We need the removable cover for the service opening in each side of a wheeled test cabinet. The opening is 584 wide and 906 high with 3 mm corner radii. Behind it lies a welded tube frame whose face is 1.5 mm below the cabinet's outer skin. Measured from the opening's lower front corner, the frame shows 41 mm wide at the front, 27 at the rear, 19.5 at the bottom and 33 at the top. It has flush M5 threads at x = 9.5 and 575.5, each at heights of 57.5 and 857.5. The cover should lie flush with the skin, and one technician must be able to lift it off. Indoor use, knocks from knees and trolleys, no other load. Mains wiring lies behind the opening, and the frame is earthed. 600 a year.

The frame backs the cover along all four edges, so it needs no folded rim: a flat sheet will do. Lying flush sets the thickness at 1.5 mm, and steel DC01 resists knocks better than aluminium of that thickness. It weighs 581 × 903 × 1.5 mm³ × 7.85 g/cm³ = 6.2 kg, an easy lift for one person. But with its screws out it offers no grip: the gap is 1.5 mm, and the frame closes it behind. The paint is therefore smooth, not textured, and a hand suction cup comes with the cabinet to draw the cover out.

I cut it by laser and powder-coat it; there is nothing to bend and no tool to pay for. At 581 × 903 it leaves 1.5 mm all round, which takes up the paint on both edges and the scatter of the welded frame. The corners have a 2 mm radius. Four 7 mm holes sit over the M5 threads. The usual 5.5 would take up only 0.5 mm of error in the 566 mm between the front and rear threads, and a welded frame can easily be 1 mm out. At 7 mm each gives 1 mm either way, enough to get the screws in and to shift the panel until the gap looks even.

The paint also cuts the panel off from the earthed frame, so a loose mains wire could make it live. Each screw therefore gets a toothed lock washer under its head, 10 mm across, that bites through the paint and still covers the 7 mm hole when that sits 1 mm off centre. The path from panel to earth must measure 0.1 ohm at most.

The model, in CadQuery:

```python
"""Side panel. x runs to the rear and y up; the opening's lower front corner is at x = 115.5, y = 155.5."""

import cadquery as cq

SKIN = 1.5
PANEL_X = (117, 698)
PANEL_Z = (157, 1060)
PANEL_SCREW_Z, POST_X, POST_HOLE = (213, 1013), (131.5, 697.5), -6.5
PANEL_HOLE = 7  # wide for M5, to take up the scatter of the welded frame

PANEL_SCREWS = [(x + POST_HOLE, z) for x in POST_X for z in PANEL_SCREW_Z]

width, height = [b - a for a, b in (PANEL_X, PANEL_Z)]
panel = (
    cq.Workplane("XY")
    .center(sum(PANEL_X) / 2, sum(PANEL_Z) / 2)
    .rect(width, height)
    .extrude(SKIN)
    .edges("|Z")
    .fillet(2)
)
holes = cq.Workplane("XY").pushPoints(PANEL_SCREWS).circle(PANEL_HOLE / 2).extrude(SKIN)

result = panel.cut(holes)
```
